This frame joins the drives, front blade, deck posts and battery holder of a small indoor sumo robot; 500 are needed a year. In mm from the ground under the axle's middle (x left, y rearward, z up), two drives enter from the sides with shafts at z 33, 40.4 × 20 cases centred on y −10.1, and ears bearing at x ±28.4 with M3 screws on 49.5 × 10; their leads go in with them, from the case's rear end at z 33, through a grommet 6.4 high that stands 0.8 proud; 6.35 square posts stand inside behind those screws, on 2.4 pegs at x ±21.9. The blade bears at y −44.5 with M3 screws at x ±24.3, z 26, and passes on 35 N blows from y −64.5, z 0, from ahead at its middle and its corners (x ±47) and upward at the corners; the holder hangs at z 19.3 from M3 screws at y −32.5 and 12.5, a cell strap hooks in at y −42.2 (neck 6, head 10) and screws M3 at y 29, z 12, and a 5 mm grommet sits at right, y 23.5, z 28.

Everything bolts to flat faces at right angles, so one folded sheet does the job. At 500 a year I laser-cut it from 1.52 mm S235 and make four bends: two walls, a front lip and a rear tab. Powder coat protects it.

The windows are 40.9 × 20.5 mm, 0.5 mm over the drive's case. Only 0.7 mm of flat wall would remain below them, so between two 4 mm ledges they run down through the bend. The ledges hold the drive until it is screwed.

The lip rises to z 30.8, which leaves 4.8 mm above the centres of the blade's clinch nuts. Reliefs 3 mm wide part it from the walls, and beside the strap's slot 39 mm of floor carries a blow. From ahead in the middle, 35 N × 20 mm over 15 mm³ gives 47 MPa. Corner blows add twist and need a test.

The peg holes lie 2.4 mm from the bends and the lip's clinch nut holes only 1.8 mm, so both are drilled after folding.

CAD program (build123d, mm):

```python
"""Chassis. A channel with a servo window in each wall, a lip in front and a tab behind. The floor's underside is z = 0."""

from build123d import *

SIDES = (1, -1)  # left, right
M3_CLOSE = 3.2
M3_CLEAR = 3.4
CLINCH_HOLE = 4.2
CLINCH_EDGE = 4.8  # the least distance from its centre to the sheet's edge
CASE_L = 40.4
CASE_W = 20
CASE_X = -10.1  # middle of the case
EAR_PITCH = (49.5, 10)
EAR_X = [CASE_X - EAR_PITCH[0] / 2, CASE_X + EAR_PITCH[0] / 2]
TYRE_D = 66
AXLE_Z = TYRE_D / 2
SHEET_T = 1.52
BEND_R = 1.25
KNEE = SHEET_T + BEND_R
FLOOR_Z = 19.3
FLOOR_TOP = FLOOR_Z + SHEET_T
WALL_IN = 26.9
WALL_OUT = WALL_IN + SHEET_T
WALL_FRONT, WALL_REAR, WALL_TOP = -38.3, 28.5, 46.3
WALL_NOSE, WALL_TAIL = (8, 2.8), (9, 16)  # cut corners, along and down
WINDOW_L, WINDOW_H = CASE_L + 0.5, CASE_W + 0.5  # takes a standard servo
WINDOW_LEDGE = 4  # the servo rests on one at each end of its window
GROMMET_NOTCH, LEAD_NOTCH = (1.2, 7.2), (6.5, 3.6)  # let the servo's grommet and its bent leads pass, along and high
RELIEF, CORNER_R, ROUND_R = 1.5, 1, 2
TONGUE_HALF = WALL_IN - BEND_R - SHEET_T / 2  # where the servo windows end in the floor
FLOOR_WINDOW = (32, 33, 6)  # lightens the floor between the holder's screws: across, along and corner radius
FLANGE_FACE = -46.4
SCOOP_T = 1.9
CHASSIS_FRONT = FLANGE_FACE + SCOOP_T
LIP_HALF = 29.5
NECK_W = 3  # the round-ended relief between a wall and the lip
NECK_HALF = WALL_IN - BEND_R - NECK_W / 2  # its round end lies in the flat floor
TAB_Y, TAB_HALF, TAB_FOOT = 29, 8, 7  # hangs from the floor's rear edge and carries the cell strap
SCOOP_SCREW_X, SCOOP_SCREW_Z = 24.3, 26
LIP_TOP = SCOOP_SCREW_Z + CLINCH_EDGE  # the lip stands behind the scoop's flange and carries its clinch nuts
POST_W = 6.35
SPIGOT_INSET = 1.8
SPIGOT_HOLE = 2.6
POST_X = WALL_IN - POST_W / 2
SPIGOTS = [(side * (POST_X - SPIGOT_INSET), y) for side in SIDES for y in EAR_X]
EAR_Z = [AXLE_Z - EAR_PITCH[1] / 2, AXLE_Z + EAR_PITCH[1] / 2]
WALL_HOLES = [M3_CLEAR, M3_CLOSE]  # the close upper hole and the spigot keep the post upright
HOLDER_L = 63
HOLDER_Y = -10
CELL_PITCH = 15
CELLS = [((k - 1.5) * CELL_PITCH, 1 if k % 2 else -1) for k in range(4)]  # place along the holder, and the way that plus points
HOLDER_SCREW_Y = [HOLDER_Y + CELLS[k][0] for k in (0, 3)]
STRAP_Y = HOLDER_Y - HOLDER_L / 2 - 0.3  # the front leg's inner face
STRAP_SCREW_Z = 12
HOOK_HALF = 3
HOOK_REACH = 4
HOOK_SLOT = (-HOOK_HALF - HOOK_REACH - 0.4, HOOK_HALF + 0.4, STRAP_Y + 0.8, FLOOR_Z + KNEE + 1.2)  # from x, to x, from y in the floor, to z in the lip
GROMMET_Y = 23.5
GROMMET_Z = 28
GROMMET_HOLE = 5

top, axle, lip_top = WALL_TOP - FLOOR_Z, AXLE_Z - FLOOR_Z, LIP_TOP - FLOOR_Z
with BuildPart() as chassis:
    with BuildSketch(Plane.XZ.offset(-WALL_REAR)):
        with Locations((0, top)):
            RectangleRounded(2 * WALL_OUT, 2 * top, KNEE)
            RectangleRounded(2 * WALL_IN, 2 * (top - SHEET_T), BEND_R, mode=Mode.SUBTRACT)
    extrude(amount=WALL_REAR - WALL_FRONT)
    with BuildSketch(Plane.YZ) as wall:
        Polygon((WALL_FRONT, 0), (WALL_REAR, 0), (WALL_REAR, top - WALL_TAIL[1]), (WALL_REAR - WALL_TAIL[0], top),
                (WALL_FRONT + WALL_NOSE[0], top), (WALL_FRONT, top - WALL_NOSE[1]), align=None)
        fillet([v for v in wall.vertices() if v.Y > 0], ROUND_R)
    extrude(amount=WALL_OUT, both=True, mode=Mode.INTERSECT)
    with BuildSketch(Plane.YZ):
        with Locations((CASE_X, axle)):
            RectangleRounded(WINDOW_L, WINDOW_H, CORNER_R)
        with Locations((CASE_X + WINDOW_L / 2, axle)):
            Rectangle(2 * GROMMET_NOTCH[0], GROMMET_NOTCH[1])
            SlotOverall(2 * LEAD_NOTCH[0], LEAD_NOTCH[1])
        for z, d in zip(EAR_Z, WALL_HOLES):
            with Locations(*[(y, z - FLOOR_Z) for y in EAR_X]):
                Circle(d / 2)
    extrude(amount=WALL_OUT, both=True, mode=Mode.SUBTRACT)
    # Between their ledges the windows run down through the bends
    with BuildSketch():
        with Locations(*[(side * WALL_OUT, CASE_X) for side in SIDES]):
            RectangleRounded(2 * (WALL_OUT - TONGUE_HALF), WINDOW_L - 2 * WINDOW_LEDGE, CORNER_R)
    extrude(amount=axle, mode=Mode.SUBTRACT)
    with BuildSketch(Plane.YZ):
        with Locations((GROMMET_Y, GROMMET_Z - FLOOR_Z)):
            Circle(GROMMET_HOLE / 2)
    extrude(amount=-WALL_OUT, mode=Mode.SUBTRACT)
    # The lip for the scoop is bent up over its whole width
    with BuildSketch(Plane.YZ):
        with Locations((0, top)):
            RectangleRounded(-2 * CHASSIS_FRONT, 2 * top, KNEE)
            RectangleRounded(-2 * (CHASSIS_FRONT + SHEET_T), 2 * (top - SHEET_T), BEND_R, mode=Mode.SUBTRACT)
        Polygon((CHASSIS_FRONT, 0), (WALL_FRONT, 0), (WALL_FRONT, lip_top), (CHASSIS_FRONT, lip_top), align=None, mode=Mode.INTERSECT)
    extrude(amount=LIP_HALF, both=True)
    fillet(chassis.edges().filter_by(Axis.Y).filter_by_position(Axis.Z, lip_top - 0.01, lip_top + 0.01), ROUND_R)
    with BuildSketch():
        with Locations(*[(side * LIP_HALF, WALL_FRONT - NECK_W / 2) for side in SIDES]):
            SlotOverall(2 * (LIP_HALF - NECK_HALF), NECK_W)
    extrude(amount=SHEET_T, mode=Mode.SUBTRACT)
    with BuildSketch(Plane.XZ.offset(-CHASSIS_FRONT)):
        with Locations(*[(side * SCOOP_SCREW_X, SCOOP_SCREW_Z - FLOOR_Z) for side in SIDES]):
            Circle(CLINCH_HOLE / 2)
    extrude(amount=-SHEET_T, mode=Mode.SUBTRACT)
    # Slot for the cell strap's hook, and the tab for its screw
    with Locations((HOOK_SLOT[0], CHASSIS_FRONT, 0)):
        Box(HOOK_SLOT[1] - HOOK_SLOT[0], HOOK_SLOT[2] - CHASSIS_FRONT, HOOK_SLOT[3] - FLOOR_Z, align=Align.MIN, mode=Mode.SUBTRACT)
    root, drop = TAB_Y - KNEE, FLOOR_TOP - TAB_FOOT
    with BuildSketch():
        with Locations((0, root)):
            Rectangle(2 * (TAB_HALF + RELIEF), KNEE, align=(Align.CENTER, Align.MIN))
        with Locations(*[(side * (TAB_HALF + RELIEF / 2), root) for side in SIDES]):
            SlotOverall(2 * RELIEF, RELIEF, rotation=90)
    extrude(amount=SHEET_T, mode=Mode.SUBTRACT)
    with BuildSketch(Plane.YZ):
        with Locations((0, SHEET_T - drop)):
            RectangleRounded(2 * TAB_Y, 2 * drop, KNEE)
            RectangleRounded(2 * (TAB_Y - SHEET_T), 2 * (drop - SHEET_T), BEND_R, mode=Mode.SUBTRACT)
        Polygon((root, SHEET_T - drop), (TAB_Y, SHEET_T - drop), (TAB_Y, SHEET_T), (root, SHEET_T), align=None, mode=Mode.INTERSECT)
    extrude(amount=TAB_HALF, both=True)
    fillet(chassis.edges().filter_by(Axis.Y).group_by(Axis.Z)[0], ROUND_R)
    with BuildSketch(Plane.XZ.offset(-TAB_Y)):
        with Locations((0, STRAP_SCREW_Z - FLOOR_Z)):
            Circle(CLINCH_HOLE / 2)
    extrude(amount=SHEET_T, mode=Mode.SUBTRACT)
    with BuildSketch():
        with Locations((0, HOLDER_Y)):
            RectangleRounded(*FLOOR_WINDOW)
    extrude(amount=SHEET_T, mode=Mode.SUBTRACT)
    with Locations(*[(0, y, SHEET_T) for y in HOLDER_SCREW_Y]):
        Hole(CLINCH_HOLE / 2, SHEET_T)
    with Locations(*[(x, y, SHEET_T) for x, y in SPIGOTS]):
        Hole(SPIGOT_HOLE / 2, SHEET_T)

result = chassis.part
```
